- Carries a belt's idler at the front of a beam, but must be set and locked from behind, since a tool head blocks the front.
- Datum: idler axis x = y = 0, x toward the motor; z = 0 on the front of the beam's web, forward positive.
- The web is 7 mm thick, with a slot 14.2 mm wide from x -16 to 25 and M4 threads at x 0, y ±19.5. Behind it is a recess 60 mm wide and 23 mm deep. The beam's end plate is at x -29.5.
- The idler's underside is at z 2.5; its pin has a 7 mm press-fit foot that reaches back to z -6.
- The belt pulls toward the motor at z 11.5 with 100 N, up to 140 N when accelerating.
- An M3 jack screw pushes away from the motor at z -11.
- Take-up 5 mm; 200 a year.

Here the pull and the jack screw lie on opposite sides of the web, 22.5 mm apart. At 100 N that is a tipping moment of 2.25 N m, and the block is shaped to resist it.

Its base is a plate 7 mm thick and 52 mm wide behind the web. It reaches 20 mm past the idler's axis, away from the motor. This heel presses on the web with about 112 N, with the two locking screws as the other support. Half that length would double the force and leave the idler less steady. The heel still ends 9.5 mm short of the end plate.

A tongue 14 mm wide passes through the slot and stands 2 mm proud, just under the idler. It grips the pin's foot over 8 mm, in a bore that runs right through the block.

Slots of 9.5 x 4.5 mm allow the take-up. Aluminium bar, milled from two sides, suits the small number.

CAD program (CadQuery, mm):

```python
"""X tension block. It lies behind the beam's web, so that the X belt is tensioned from the rear with the head in place. Its long heel keeps it from tipping."""

import cadquery as cq

CLEARANCE = {3: 3.4, 4: 4.5, 5: 5.5, 6: 6.6, 8: 9.0}

WHEEL_Z = 2.5
PIN_FOOT_D = 7
TONGUE_W = 14
TENSION_L = 20
TENSION_H = 7
TENSION_Y = 19.5
TENSION_HALF = 26
TENSION_SLOT = 9.5
TONGUE_X = (-TENSION_L / 2, 19)
CORE_WEB = 7

back = -CORE_WEB - TENSION_H

heel = (
    cq.Workplane("XY", origin=(0, 0, back))
    .center((TONGUE_X[1] - TENSION_L) / 2, 0)
    .rect(TONGUE_X[1] + TENSION_L, 2 * TENSION_HALF)
    .extrude(TENSION_H)
)
tongue = (
    cq.Workplane("XY", origin=(0, 0, -CORE_WEB))
    .center(sum(TONGUE_X) / 2, 0)
    .rect(TONGUE_X[1] - TONGUE_X[0], TONGUE_W)
    .extrude(WHEEL_Z - 0.5 + CORE_WEB)
)
slots = (
    cq.Workplane("XY", origin=(0, 0, -CORE_WEB))
    .pushPoints([(0, -TENSION_Y), (0, TENSION_Y)])
    .slot2D(TENSION_SLOT, CLEARANCE[4])
    .extrude(-TENSION_H)
)
pin_hole = (
    cq.Workplane("XY", origin=(0, 0, back))
    .circle(PIN_FOOT_D / 2)
    .extrude(WHEEL_Z - back)
)

result = heel.union(tongue).cut(slots).cut(pin_hole)
```
